The rotor of an air turbine that spins a 65 mm paint bell at up to 70,000 rpm. Zero is the rear thrust pad.

- The front pad is at 6.00 mm; each pad wants 0.04 mm of air film. The chamber is 53 mm across.
- A bearing sleeve, bored 22 H6, runs from 6 to 82.9 mm. Its film should be 0.018 to 0.030 mm.
- Two air jets blow at radius 23.5, between z 0.5 and 3, clockwise as seen from the bell; exhaust leaves to the rear.
- Two 3 mm ports in the rear pad, at radius 17 and 30° apart, are to be linked once a turn to count speed.
- The bell has a 1:3 cone, 19 mm across at z 88.5.
- A fixed 14 mm tube passes through the middle.

Drive torque is 0.11 N m, 0.2 N m stalled. A wrist that swings at 250°/s adds up to 2.2 N m of tilt. Touchdown on bronze must not ruin it. We make 300 a year.

Speed and the risk of touchdown decide the steel: 420, turned, milled, hardened and ground. At 70,000 rpm the wheel's rim runs at 191 m/s, which puts about 240 MPa at its bore, far under the hardened steel's yield.

Shaft and wheel are one piece, so nothing can shift and spoil the balance. The wheel is 52 mm across and 5.92 mm thick, which leaves 0.04 mm at each pad. The journal is 21.965 mm, ground to h6. The 15 mm bore clears the fixed tube by 0.5 mm all round.

Sixteen slanted buckets, 4 mm deep, are milled into the rear face and cover the jets' whole height. A groove at radius 17, over 40°, links the two ports once a turn. Opposite it, a longer groove at radius 9.6 takes out the same moment, so that only a little is left to grind off in balancing. The 1:3 cone in the nose centres the bell.

The model, in build123d:

```python
"""Turbine shaft. Its zero is the wheel's rear face, 0.04 mm ahead of the rear pad.

REAR_PAD, FRONT_PAD and SHAFT_END count from the turbine's back face, 7 mm behind that pad.
"""

from collections import namedtuple
from math import cos, dist, radians, sin
from build123d import *

EDGE, LEAD = 0.3, 0.6
REAR_PAD = 7
FRONT_PAD = 13
THRUST_FILM = 0.04
JOURNAL_D = 22
SHAFT_BORE = 15
SHAFT_END = 95.5
WHEEL_D = 52
CONE_D = 19
CONE_TAPER = 1 / 3
JOURNAL_PLAY = 0.035  # on the diameter at the least, with bore and journal ground to H6 and h6
BUCKETS, BUCKET_W, BUCKET_L, BUCKET_DEPTH, BUCKET_R, BUCKET_SLANT, SHAFT_ROUND = 16, 4.5, 7, 4, 23.6, 35, 0.5
PULSE_GROOVE, BALANCE_GROOVE = (17, 3, 1.5, 40), (9.6, 3, 2, 127)  # radius, width, depth, arc
Corner = namedtuple("Corner", "r z chamfer arc", defaults=(0, 0))


def polar(r, angle):
    return r * cos(radians(angle)), r * sin(radians(angle))


def contour(corners):
    """The corners with their chamfers worked out, as (r, z, arc)."""
    corners, points = [Corner(*c) for c in corners], []
    for before, c, after in zip(corners[-1:] + corners, corners, corners[1:] + corners):
        if not c.chamfer:
            points.append((c.r, c.z, c.arc))
            continue
        for other in (before, after):
            share = c.chamfer / dist(c[:2], other[:2])
            points.append((c.r + (other.r - c.r) * share, c.z + (other.z - c.z) * share, 0))
    return points


def half_section(corners):
    """The sketch of a turned piece. Its corners run from the back of the bore outward, up the outside and back down the bore."""
    points = contour(corners)
    with BuildSketch(Plane.XZ) as sketch:
        with BuildLine():
            for a, b in zip(points[-1:] + points, points):
                RadiusArc(a[:2], b[:2], -b[2]) if b[2] else Line(a[:2], b[:2])
        make_face()
    return sketch.sketch


SHAFT_Z = REAR_PAD + THRUST_FILM
WHEEL_T, SHAFT_L, SHAFT_R = FRONT_PAD - REAR_PAD - 2 * THRUST_FILM, SHAFT_END - SHAFT_Z, (JOURNAL_D - JOURNAL_PLAY) / 2
CONE_DEPTH = (CONE_D - SHAFT_BORE) / CONE_TAPER
SHAFT_SECTION = [
    (SHAFT_BORE / 2, 0), (WHEEL_D / 2, 0, EDGE), (WHEEL_D / 2, WHEEL_T, EDGE), (SHAFT_R + SHAFT_ROUND, WHEEL_T), (SHAFT_R, WHEEL_T + SHAFT_ROUND, 0, -SHAFT_ROUND),
    (SHAFT_R, SHAFT_L, EDGE), (CONE_D / 2, SHAFT_L, LEAD), (SHAFT_BORE / 2, SHAFT_L - CONE_DEPTH),
]
WHEEL_GROOVES = [(*PULSE_GROOVE, 0), (*BALANCE_GROOVE, 180)]

with BuildPart() as bucket:
    with BuildSketch():
        SlotCenterPoint(polar(BUCKET_L / 2, BUCKET_SLANT), (0, 0), BUCKET_W)
    extrude(amount=BUCKET_DEPTH)
    fillet(bucket.edges().group_by(Axis.Z)[-1], SHAFT_ROUND)
with BuildPart() as shaft:
    revolve(half_section(SHAFT_SECTION), Axis.Z)
    with PolarLocations(BUCKET_R, BUCKETS):
        add(bucket.part, mode=Mode.SUBTRACT)
    for r, width, depth, arc, angle in WHEEL_GROOVES:
        with BuildSketch():
            SlotArc(Edge.make_circle(r, start_angle=-arc / 2, end_angle=arc / 2).rotate(Axis.Z, angle), width)
        extrude(amount=depth, mode=Mode.SUBTRACT)
        fillet(shaft.edges(Select.LAST).group_by(Axis.Z)[-1], SHAFT_ROUND)

result = shaft.part
```
